We need a folding blade for a 13-inch, two-blade propeller that turns counter-clockwise seen from above.

Its pivot is parallel to the rotor's axis and 15 mm from it. The blade turns on a steel sleeve of 4.2 mm diameter in a fork 5.2 mm high. Washers above and below take 0.3 and 0.7 mm of that. The hub's body starts 5.5 mm inboard of the pivot. The blade must fold 90° either way, and when both blades fold to the same side they lie parallel with their pivots 30 mm apart.

Two blades lift 9.7 N together in hover at about 5,000 rpm, and 20 N at most. Unloaded speed is 8,300 rpm at the packs' nominal 25.2 V, and 9,700 rpm at 29.4 V, when they are full. Blades are paired by weight. Outdoor use, 800 a year of this hand.

Matched shape and weight over 800 pieces point to injection moulding, in 30% glass-filled PA6 for stiffness.

The root is 4.2 mm thick, which fills the fork with its washers, and its 4.3 mm bore runs on the sleeve. Its 4.75 mm radius clears the hub's body as it folds. The blade ends 150 mm from the pivot, so the propeller measures 330 mm. It is widest near the root, 25.5 mm seen from above, which leaves 4.5 mm between two folded blades. Pitch falls from about 26° there to 11° near the tip, as the speed rises outward. Edges stay about 0.9 mm thick so that the mould fills.

The blade weighs about 7.5 g, centred 75 mm from the rotor's axis. At 9,700 rpm it pulls 0.0075 x 0.075 x 1,016² = 581 N, or about 27 MPa beside the bore. Lift of 10 N at 100 mm could add 65 MPa of bending there, less what the pull relieves, so the root needs a spin test.

The part in CadQuery (millimetres):

```python
"""Blade CCW. About its pivot, at the middle of the root."""

import cadquery as cq

ROOT_R = 4.75
ROOT_T = 4.2
ROOT_LEAD = 0.4
ROOT_BORE = 4.3
BLADE_NECK = [(6, ROOT_R, 0, -ROOT_R, 0, ROOT_T, ROOT_T, 0), (11, 4.8, 0.8, -7, -1.2, 3.8, 2.8, 0.1), (17, 5.8, 2.8, -13, -4.4, 3.1, 1.5, 0.6), (24, 7.5, 5.3, -18, -6.9, 2.8, 1, 1.2)]
BLADE_SPAN = [BLADE_NECK[-1], (52, 7, 3.7, -18, -5, 2.4, 0.9, 1.2), (82, 6, 2, -16, -4, 2, 0.9, 1), (112, 5, 0.6, -13, -3.4, 1.7, 0.9, 0.7), (142, 4, -0.6, -9.5, -3.2, 1.4, 0.9, 0.4)]
BLADE_TIP = [BLADE_SPAN[-1], (146, 3, -0.4, -9.2, -2.5, 1.3, 0.9, 0.3), (150, 0, 0.6, -9, -0.5, 1.1, 0.9, 0.2)]


def aerofoil(row, side, hand):
    """Points from the leading to the trailing edge on the upper face (1), the camber line (0) or the lower face (-1)."""
    _, y0, z0, y1, z1, thick, edge, camber = row
    shape = [(0, 0), (0.12, 0.7), (0.33, 1), (0.66, 0.7), (1, 0)]
    return [(hand * (y0 + (y1 - y0) * t), z0 + (z1 - z0) * t + 4 * camber * t * (1 - t) + side * (edge + (thick - edge) * full) / 2) for t, full in shape]


def blade_section(row, hand):
    upper, lower = aerofoil(row, 1, hand), aerofoil(row, -1, hand)
    return (
        cq.Workplane("YZ", origin=(row[0], 0, 0))
        .spline(upper)
        .lineTo(*lower[-1])
        .spline(lower[::-1])
        .close()
        .val()
    )


lofts = [[blade_section(row, 1) for row in rows] for rows in (BLADE_NECK, BLADE_SPAN, BLADE_TIP)]
blade = (
    cq.Workplane("XY", origin=(0, 0, -ROOT_T / 2))
    .moveTo(0, -ROOT_R)
    .lineTo(BLADE_NECK[0][0], -ROOT_R)
    .lineTo(BLADE_NECK[0][0], ROOT_R)
    .lineTo(0, ROOT_R)
    .threePointArc((-ROOT_R, 0), (0, -ROOT_R))
    .close()
    .extrude(ROOT_T)
    .edges("%CIRCLE")
    .chamfer(ROOT_LEAD)
    .faces(">Z")
    .workplane(origin=(0, 0, 0))
    .hole(ROOT_BORE)
)
for sections in lofts:
    blade = blade.union(cq.Workplane(obj=cq.Solid.makeLoft(sections)))

result = blade
```
